Inside each corner of a table frame, this piece takes the pull of the bolts that hold a removable leg. Measure from the leg's axis and the frame's top. The leg has a radius of 22.5 mm. Two aprons, 82 mm high, meet it at right angles; their inner faces lie 11 mm inside lines through the axis. Each apron has an upright groove 8.2 mm wide and 6.5 mm deep, centred 54.7 mm along, and pilots for 4 mm screws 43.7 mm along, 12 and 48 mm down.

Two M8 bolts come out of the leg on the diagonal, 32 and 64 mm down, and end 66.5 mm from the axis. Washers and nut stack 10.8 mm high, and the flat washers are 24 mm across. Each bolt pulls with 3.1 kN. The leg must be able to draw inward as the nuts tighten. Four go in each table, 2,000 a year.

Tightening only works if the brace never touches the leg. The nut face stands 53.6 mm from the axis and the brace is 22 mm thick, so 9 mm stays open in front of the leg. The bolts still reach about 2 mm past their nuts.

It is beech with the grain along its 76 mm length, sawn from strip with 45° mitres and as high as the aprons. The two bolts pull 6.2 kN together, which puts 4.4 kN along each apron. Spread over a glued mitre of 31 x 82 mm, that is 1.7 MPa. A tongue 8 mm wide and 6 mm long on each mitre helps carry it and locates the brace for gluing.

The bolt holes are 9 mm, which forgives small errors in the leg's pilots. Two screws per mitre run square to the apron. Their heads are sunk to leave 13 mm of wood beneath, and their heights keep them clear of the washers.

The part in OpenSCAD (millimetres):

```openscad
// Corner brace. The nuts bear on y = 0, and the mitres on the aprons.
//
// The leg's axis stands at y = 53.6, and the frame's top lies at z = 41.

$fn = 96;
eps = 0.01;

APRON_H = 82;
BRACE_L = 76;  // glued in flush with the aprons
BRACE_H = APRON_H;
BRACE_T = 22;
KEY_W = 8;  // a tongue on each mitre takes the bolts' pull into the apron
KEY_L = 6;
KEY_IN = 10;
BOLT_D = 8;
BOLT_DOWN = [4 * BOLT_D, 8 * BOLT_D];  // from the leg's head
BOLT_CLEAR = 9;
CLEAR_D = 4.5;
SINK_D = 9;
BRACE_SCREW_IN = 21;  // clear of the washers
BRACE_SCREW_DOWN = [12, 48];
BRACE_GRIP = 13;
SIDES = [-1, 1];
BRACE_SEATS = [for (down = BRACE_SCREW_DOWN) [0, BRACE_H / 2 - down]];
BRACE_BOLTS = [for (down = BOLT_DOWN) [0, BRACE_H / 2 - down]];

// at the brace's tips, with y into the apron
module mitre(s) {
    translate([s * BRACE_L / 2, 0])
        rotate(-s * 45)
            children();
}

module profile() {
    polygon([
        [-BRACE_L / 2, 0],
        [BRACE_L / 2, 0],
        [BRACE_L / 2 - BRACE_T, BRACE_T],
        [-BRACE_L / 2 + BRACE_T, BRACE_T],
    ]);
    for (s = SIDES)
        mitre(s)
            translate([-s * KEY_IN - KEY_W / 2, -eps])
                square([KEY_W, KEY_L + eps]);
}

// The head seats at z = 0, and the screw points down.
module screw_hole() {
    rotate_extrude()
        polygon([
            [0, -BRACE_T],
            [CLEAR_D / 2, -BRACE_T],
            [CLEAR_D / 2, -(SINK_D - CLEAR_D) / 2],
            [SINK_D / 2, 0],
            [SINK_D / 2, BRACE_T],  // the head's way in from the back
            [0, BRACE_T],
        ]);
}

module brace() {
    difference() {
        linear_extrude(BRACE_H, center = true)
            profile();

        for (p = BRACE_BOLTS)
            translate([p[0], -eps, p[1]])
                rotate([-90, 0, 0])
                    cylinder(d = BOLT_CLEAR, h = BRACE_T + 2 * eps);

        for (s = SIDES, p = BRACE_SEATS)
            mitre(s)
                translate([-s * BRACE_SCREW_IN + p[0], -BRACE_GRIP, p[1]])
                    rotate([90, 0, 0])
                        screw_hole();
    }
}

brace();
```
